- Job: first gear of a ride-on toy's drive, on the motor's shaft.
- Datum: the motor's mounting face and shaft axis.
- Shaft: 2.3 mm across, 2.0 mm across its flat. The flat starts 2.5 mm from the face; the shaft ends at 11 mm.
- Mating wheel: nylon, 46 teeth, module 0.8, 20° pressure angle, profile shift -0.35. Its axis is 22.4 mm away and its teeth stand from 3.2 to 7.7 mm.
- Room: the gear case's floor ends at 2.5 mm. Two screw heads on it come within 5.5 mm of the axis, up to 4.6 mm high.
- Load: 0.019 N m rated, 0.055 N m stalled; up to 10,000 rpm; in grease.
- Needed: 40,000 a year.

The shaft is thin and fast, and the gear must neither creep loose nor wear. A plastic bore would relax on a 2.3 mm shaft, so I choose steel. At 40,000 a year, pressing and sintering gives teeth and bore in one stroke, and a core rod forms the flat.

Ten teeth of module 0.8 give 4.6:1 with the 46-tooth wheel. So few teeth would be badly undercut, so a shift of +0.35 thickens their roots and matches the wheel's -0.35. The tips reach a radius of 4.96 mm, just inside the screw heads.

The bore is 2.28 mm, a light press on the shaft, and the flat carries the torque. Between bore and tooth root 2.1 mm of steel remains. The gear stands from 2.9 to 8.1 mm, so it covers the wheel's full width with 0.3 mm or more to spare at each end. Its teeth are straight, as pressing needs.

CAD program (build123d, mm):

```python
"""Pinion."""

import math
from build123d import *

UP = (0, 0, 1)
STAGES = [(10, 46, 0.8), (12, 40, 1), (12, 36, 1.25), (12, 36, 1.75)]
SHIFT, BACKLASH, ROOT_ROUND = 0.35, 0.14, 0.3  # in modules
PINION_Z = (2.9, 8.1)
STRAIGHT_TEETH = 8  # wider teeth are drafted, a pinion's against its wheel's, so that their flanks stay parallel
MOTOR_SHAFT = 2.3
MOTOR_FLAT = 2


def box(x0, x1, y0, y1, z0, z1):
    return Solid.make_box(abs(x1 - x0), abs(y1 - y0), abs(z1 - z0), Plane(origin=(min(x0, x1), min(y0, y1), min(z0, z1))))


def rod(at, way, d, start, end, draft=0.0):
    """A round pin along way from start to end, d across at its start and growing with the draft."""
    way = Vector(way).normalized()
    plane = Plane(origin=Vector(at) + way * start, z_dir=way * math.copysign(1, end - start))
    if not draft:
        return Solid.make_cylinder(d / 2, abs(end - start), plane)
    return Solid.make_cone(d / 2, d / 2 + abs(end - start) * math.tan(math.radians(draft)), abs(end - start), plane)


def polar(r, degrees, z=0.0):
    return (r * math.cos(math.radians(degrees)), r * math.sin(math.radians(degrees)), z)


def tooth_outline(count, module, shift, z, phase, grow=0.0):
    """Involute teeth of 20 degrees, so much fuller all round; the first tooth's middle lies at phase."""
    pitch, angle = count * module / 2, math.radians(20)
    base, tip, root = pitch * math.cos(angle), pitch + module * (1 + shift - 0.15 * (shift > 0)) + grow, pitch - module * (1.25 - shift) + grow
    involute = lambda r: (lambda a: math.tan(a) - a)(math.acos(min(base / r, 1)))
    half = lambda r: math.degrees((module * (math.pi / 2 + 2 * shift * math.tan(angle) - BACKLASH / 2)) / (2 * pitch) + grow / base + involute(pitch) - involute(r))
    start = max(base, root + ROOT_ROUND * module)
    radii, edges = [start + (tip - start) * k for k in (0, 0.45, 1)], []
    for k in range(count):
        a, b = (phase + 360 * n / count for n in (k, k + 1))
        rise, fall = ([polar(r, a + way * half(r), z) for r in radii[::-way]] for way in (-1, 1))
        gap = [fall[-1], polar(root, (a + b) / 2, z), polar(start, b - half(start), z)]  # the root is one round
        edges += [Edge.make_three_point_arc(*rise), Edge.make_line(rise[-1], fall[0]), Edge.make_three_point_arc(*fall), Edge.make_three_point_arc(*gap)]
    return Wire(edges)


def teeth(count, module, shift, z0, z1, phase, draft=0.0):
    """With a draft they are thinner at the top, with a negative one at the foot."""
    if not draft or z1 - z0 <= STRAIGHT_TEETH:
        return Solid.extrude(Face(tooth_outline(count, module, shift, z0, phase)), (0, 0, z1 - z0))
    grow = (z1 - z0) / 2 * math.tan(math.radians(draft))
    return Solid.make_loft([tooth_outline(count, module, shift, z, phase, g) for z, g in ((z0, grow), (z1, -grow))], ruled=True)


def motor_flat(z0, z1):
    return box(MOTOR_FLAT - MOTOR_SHAFT / 2, 2, -2, 2, z0, z1)


def pinion_bore(z0, z1):
    return rod((0, 0, 0), UP, MOTOR_SHAFT - 0.02, z0, z1) - motor_flat(z0 - 1, z1 + 1)


foot = PINION_Z[0]
top = PINION_Z[1]

with BuildPart() as pinion:
    add(teeth(STAGES[0][0], STAGES[0][2], SHIFT, foot, top, 180))
    add(pinion_bore(foot - 1, top + 1), mode=Mode.SUBTRACT)

result = pinion.part
```
